- The rear cover of a steering column, facing the rider's knees. It keeps mud and hands off the gears.
- Datum: floor top on the centreline, in the upright seam plane where the front bonnet begins.
- Bonnet edge at the seam: 230 mm half width at the floor, narrowing in a smooth curve to 170 mm at 449 mm up. There a dash sits on top, reaching 160 mm behind the seam.
- The column leans back 15° and crosses floor level 31 mm ahead of the seam. Its gear case, 112 mm across, is centred about 250 mm up.
- Two floor brackets with M5 threads: 20 mm up, their faces 138 mm each side, 70 mm back.
- A 10 mm lever leaves the left side 266 mm up, 3 mm behind the seam. It turns about its own axis.
- A floor mat begins 90 mm behind the seam.
- Knocks, sun, hosing. 100 a year; no hardened mould.

The cover carries no load but is kicked, hosed and left in the sun, so I choose ASA. At 100 a year it is thermoformed on a single mould: 5 mm sheet draws down to a skin of about 3 mm.

The shell is drawn rearward. It is 80 mm deep at the floor, which leaves the mat free, and 160 mm at the top, where the column leans back and the dash needs an edge. The sides converge by 3° toward the rear so that it leaves the mould, and the rounded plan avoids thin corners.

The open front is trimmed 0.5 mm short of the seam, and the bottom likewise, so that neighbouring covers do not rub. At the top this would be too little in the sun: ASA grows about 0.095 mm per metre and degree, so the 427 mm above the screws gain 1.6 mm when they warm by 40 °C, and the edge would press on the dash by 1.1 mm. The top is therefore trimmed 2.5 mm short, which leaves 0.9 mm when it is hot. I ask the bonnet's designer for the same 2.5 mm, so that the gap runs level under the dash. Two 5.5 mm holes near the floor take the bracket screws. A 16 mm notch at the seam gives the lever 3 mm all round, and lets the cover slide on from behind with the lever in place.

The part in CadQuery (millimetres):

```python
"""Console: the column's rear cover. X forward, Y left, Z up; the brief's datum lies at X 1280, Y 0, Z 721."""

import math
import cadquery as cq

CLEAR = 5.5  # ISO 273, M5
RAIL = (40, 60, 5)  # box section: width, height, wall
RAIL_Z = 656
RAIL_TOP = RAIL_Z + RAIL[1] / 2
JOIST = (30, 30, 3)
PANEL = 5
FLOOR_Z = RAIL_TOP + JOIST[1]  # underside of the floor
FLOOR_TOP = FLOOR_Z + PANEL
SEAM_X = 1280  # between bonnet and console
DASH_Z = 1170
SKIN = 3
BONNET = [(230, 170, 0), (1200, 1120, -165)]  # half width and tail: at the floor, at the dash, belly
COLUMN_FOOT = (1328, 0, 658)
COLUMN_LEAN = 15
BOOSTER_HEIGHT = 280


def sin(angle):
    return math.sin(math.radians(angle))


def cos(angle):
    return math.cos(math.radians(angle))


def tan(angle):
    return math.tan(math.radians(angle))


COLUMN = cq.Plane(COLUMN_FOOT, (cos(COLUMN_LEAN), 0, sin(COLUMN_LEAN)), (-sin(COLUMN_LEAN), 0, cos(COLUMN_LEAN)))
GEAR_Z = BOOSTER_HEIGHT + 18
FORK_AT = (36, 0, GEAR_Z + 33)
FIXING_Z = FLOOR_TOP + 20
FIXINGS = (5 / 16, 11 / 16)
LEVER_NOTCH = 16


def bonnet_row(z):
    """Half width and tail at a height; the skin stands upright at its fixings."""
    t = (z - FIXING_Z) / (DASH_Z - FIXING_Z)
    return [low + (high - low + belly) * t**2 - belly * t**3 for low, high, belly in BONNET]


def skin_place(z, u):
    """On the console, with Z outward; u runs from the left seam to the right."""

    def spot(z, u):
        half, tail = bonnet_row(z)
        depth, fullness = SEAM_X - tail, 3
        size = (abs(cos(180 * u)) ** fullness + abs(sin(180 * u)) ** fullness) ** (-1 / fullness)
        rise = size * sin(180 * u)
        return cq.Vector(SEAM_X - depth * rise, (half - depth * tan(3) * rise) * size * cos(180 * u), z)

    along = spot(z, u + 0.001) - spot(z, u - 0.001)
    upward = spot(z + 0.5, u) - spot(z - 0.5, u)
    return cq.Plane(spot(z, u), along, along.cross(upward))


def skin_points(z, out):
    """Points of a level curve that stands out from the skin by so much."""
    points = []
    for k in range(17):
        u = k / 16
        place = skin_place(z - out * skin_place(z, u).zDir.z, u)
        p = place.origin + place.zDir * out
        points.append(cq.Vector(p.x, p.y, z))
    return points


def hood(wall=0):
    """The solid under the console."""
    sections = []
    for z in range(round(FLOOR_TOP) - 15, DASH_Z + 75, 70):
        points = skin_points(z, -wall)
        ends = [points[-1], points[0]]
        curve = cq.Edge.makeSpline(points, parameters=list(range(17)))
        flange = [end + cq.Vector(20 + wall, math.copysign(1.2, end.y), 0) for end in ends]
        back = cq.Wire.makePolygon([ends[0], *flange, ends[1]])
        sections.append(cq.Wire.assembleEdges([curve, *back.Edges()]))
    return cq.Workplane(obj=cq.Solid.makeLoft(sections))


bottom = FLOOR_TOP + 0.5
top = DASH_Z - 2.5  # it grows 1.6 in the sun
room = cq.Workplane("XY", origin=(SEAM_X - 0.5 - 200, 0, bottom)).box(
    200, 500, top - bottom, centered=(False, True, False)
)

result = hood().intersect(room).cut(hood(SKIN))

for u in FIXINGS:
    result = result.cut(
        cq.Workplane(skin_place(FIXING_Z, u)).workplane(offset=-6).circle(CLEAR / 2).extrude(9)
    )

fork = COLUMN.toWorldCoords(FORK_AT).toTuple()
result = result.cut(
    cq.Workplane("ZX", origin=fork).workplane(offset=190).circle(LEVER_NOTCH / 2).extrude(40)
)
```
